This is the housing of a screw-in relief valve, 300 a year. Lengths are from the valve block's face, outward positive.
- Block cavity: mouth 23.8 to −3.2; thread 7/8-14 UNF to −17; bore 20.5 to −23.5, then 15.87 to −34. Up to 205 bar enters at the bottom; 21.4 L/min leaves sideways at −20. O-rings 13 x 1.8 and 19.5 x 2.5 seal nose and mouth.
- Seat: 10.03 x 10 long, pressed in, sealing edge at −23.
- Shut poppet: guide 8.96 from −14 to 5; head 20.84 from 5 to 9, a damper needing 0.16 play.
- Spring on that head: 54 free, 20 outside, to be squeezed by 1 to 11, up to 535 N.
- Adjusting piston on the spring: 22.8 x 10 long, its O-ring needing a 23 bore. Outward it stops on a cap that reaches 12 into the housing, thread M26x1.5.
- A fitter may lean on the outer end with 250 N.

The spring's limits fix the lengths. Full squeeze puts the piston's face at 9 + 54 − 11 = 52, so the bore steps from 21 to 23 there and stops it. Least squeeze puts it at 62; piston and cap add 10 and 12, so the body ends at 84.

It is turned from free-cutting hexagon bar and blackened. Seat bore and 9 mm guide are cut in one chucking, so that the poppet's cone meets its seat centrally.

- The 21 H7 spring room gives the damper its play. Its floor at 4 stays 1 below the head, so the poppet always closes on the seat.
- Four 5 mm outlets have 79 mm². From them the oil runs round the 18 waist both ways to the side, through a gap 1.25 wide and 10 high in the 20.5 cavity: 2 × 1.25 × 10 = 25 mm². At 21.4 L/min that is 14 m/s at most, which costs only a few bar.
- The 32 hexagon takes the spanner and seats on the block.
- Leaning on the end bends the neck, 19.8 outside and 9 inside: 250 × 87 / 730 mm³ = 30 MPa.

CAD program (build123d, mm):

```python
"""Relief body."""

from math import radians, tan
from build123d import *

UNF_7_8 = (22.23, 1.814)
M12F, M20F, M22F, M25F, M26F, M30F = ((d, 1.5) for d in (12, 20, 22, 25, 26, 30))
HEX_FACE = 0.96
HEX_CHAMFER = 30
SEALED_PLAY = 0.08
LEAD_IN = 0.5
THREAD_CHAMFER = 1
THREAD_RELIEF_L = 3
THREAD_RELIEF_OVER = 0.5
CAVITY_MOUTH_L = 3.2
CAVITY_NOSE_D = 15.87
RELIEF_AF, RELIEF_HEX_L, RELIEF_BARREL_D, RELIEF_L = 32, 14, 30.5, 84
RELIEF_NOSE_L, RELIEF_WAIST_D, RELIEF_NECK_D, RELIEF_THREAD_L = 33, 18, 19.8, 13
NOSE_GROOVE_D, NOSE_GROOVE_W, NOSE_GROOVE_Z, OUTLET_D, OUTLET_Z = 13, 2.4, -26.5, 5, -18.5
SEAT_D = 10
SEAT_L = 10
SEAT_Z = SEAT_L - RELIEF_NOSE_L
POPPET_D = 9
SPRING_FITTED = 44.5
SPRING_Z = 9
SPRING_ROOM_D = 21
SPRING_ROOM_Z = 4
PISTON_D = 23
PISTON_L = 10
PISTON_LEAD_IN_D = 24.4
PISTON_LEAD_IN_L = 1.2
ADJUSTER_Z, ADJUST_IN, ADJUST_OUT = SPRING_Z + SPRING_FITTED, 1.5, 8.5
RELIEF_CAP_L = RELIEF_L - ADJUSTER_Z - PISTON_L - ADJUST_OUT
CAP_ROOM_Z = RELIEF_L - RELIEF_CAP_L - 1
UP = (Align.CENTER, Align.CENTER, Align.MIN)
CUT = Mode.SUBTRACT
PX = (1, 0, 0)
PY = (0, 1, 0)


def facing(at, way, x=None):
    """A place whose z points along way."""
    return Location(Plane(at, x_dir=x or (PY if way[0] else PX), z_dir=way))


def rod(d, z0, z1, mode=Mode.ADD):
    with Locations((0, 0, min(z0, z1))):
        Cylinder(d / 2, abs(z1 - z0), align=UP, mode=mode)


def bore(d, z0, z1):
    rod(d, z0, z1, CUT)


def cone(d0, d1, z0, z1, mode=Mode.ADD):
    (z0, d0), (z1, d1) = sorted(((z0, d0), (z1, d1)))
    with Locations((0, 0, z0)):
        Cone(d0 / 2, d1 / 2, z1 - z0, align=UP, mode=mode)


def groove(d, floor_d, z0, z1):
    """Turns a diameter d down to floor_d between two heights."""
    bore(d + 1, z0, z1)
    rod(floor_d, z0, z1)


def circles_at(part, z, d=None):
    """The round edges at a height, or only that of diameter d."""
    return [e for e in part.edges().filter_by(GeomType.CIRCLE) if abs(e.arc_center.Z - z) < 1e-3 and (d is None or abs(2 * e.radius - d) < 1e-3)]


def half_section(*points, round_at=(), radius=0):
    """The (r, z) outline of a turned shape, with the corners round_at rounded."""
    with BuildSketch(Plane.XZ) as section:
        Polygon(*points, align=None)
        if round_at:
            fillet([section.vertices().sort_by_distance(points[k])[0] for k in round_at], radius)
    return section.sketch


def hexagon(af, z0, z1):
    """A hexagon with its corners turned off."""
    face = af * HEX_FACE / 2
    with BuildPart(mode=Mode.PRIVATE) as p:
        with BuildSketch(Plane.XY.offset(z0)):
            RegularPolygon(af / 2, 6, major_radius=False)
        extrude(amount=z1 - z0)
        for z, way in ((z0, 1), (z1, -1)):
            revolve(half_section((face, z), (af * 0.7, z + way * (af * 0.7 - face) * tan(radians(HEX_CHAMFER))), (af * 0.7, z)), Axis.Z, mode=CUT)
    return p.part


nose = CAVITY_NOSE_D - SEALED_PLAY
with BuildPart() as p:
    rod(nose, -RELIEF_NOSE_L, SEAT_Z)  # size 10 cartridge
    groove(nose, NOSE_GROOVE_D, NOSE_GROOVE_Z - NOSE_GROOVE_W / 2, NOSE_GROOVE_Z + NOSE_GROOVE_W / 2)
    rod(RELIEF_WAIST_D, SEAT_Z, -RELIEF_THREAD_L)
    rod(UNF_7_8[0], -RELIEF_THREAD_L, -CAVITY_MOUTH_L)
    chamfer(circles_at(p, -RELIEF_THREAD_L, UNF_7_8[0]), THREAD_CHAMFER)
    rod(RELIEF_NECK_D, -CAVITY_MOUTH_L, 0)
    add(hexagon(RELIEF_AF, 0, RELIEF_HEX_L))
    rod(RELIEF_BARREL_D, RELIEF_HEX_L, RELIEF_L)
    chamfer(circles_at(p, -RELIEF_NOSE_L) + circles_at(p, RELIEF_L), LEAD_IN)
    bore(SEAT_D, -RELIEF_NOSE_L, SEAT_Z)
    chamfer(circles_at(p, -RELIEF_NOSE_L, SEAT_D), LEAD_IN)
    bore(POPPET_D, SEAT_Z, SPRING_ROOM_Z)
    bore(SPRING_ROOM_D, SPRING_ROOM_Z, RELIEF_L)
    bore(PISTON_D, ADJUSTER_Z - ADJUST_IN, RELIEF_L)  # this step limits the setting to 189 bar
    cone(PISTON_D, PISTON_LEAD_IN_D, CAP_ROOM_Z - PISTON_LEAD_IN_L, CAP_ROOM_Z, CUT)
    bore(M26F[0] + THREAD_RELIEF_OVER, CAP_ROOM_Z, CAP_ROOM_Z + THREAD_RELIEF_L)
    bore(M26F[0], CAP_ROOM_Z, RELIEF_L)
    with Locations(facing((0, 0, OUTLET_Z), PX), facing((0, 0, OUTLET_Z), PY)):
        bore(OUTLET_D, -RELIEF_WAIST_D, RELIEF_WAIST_D)

result = p.part
```
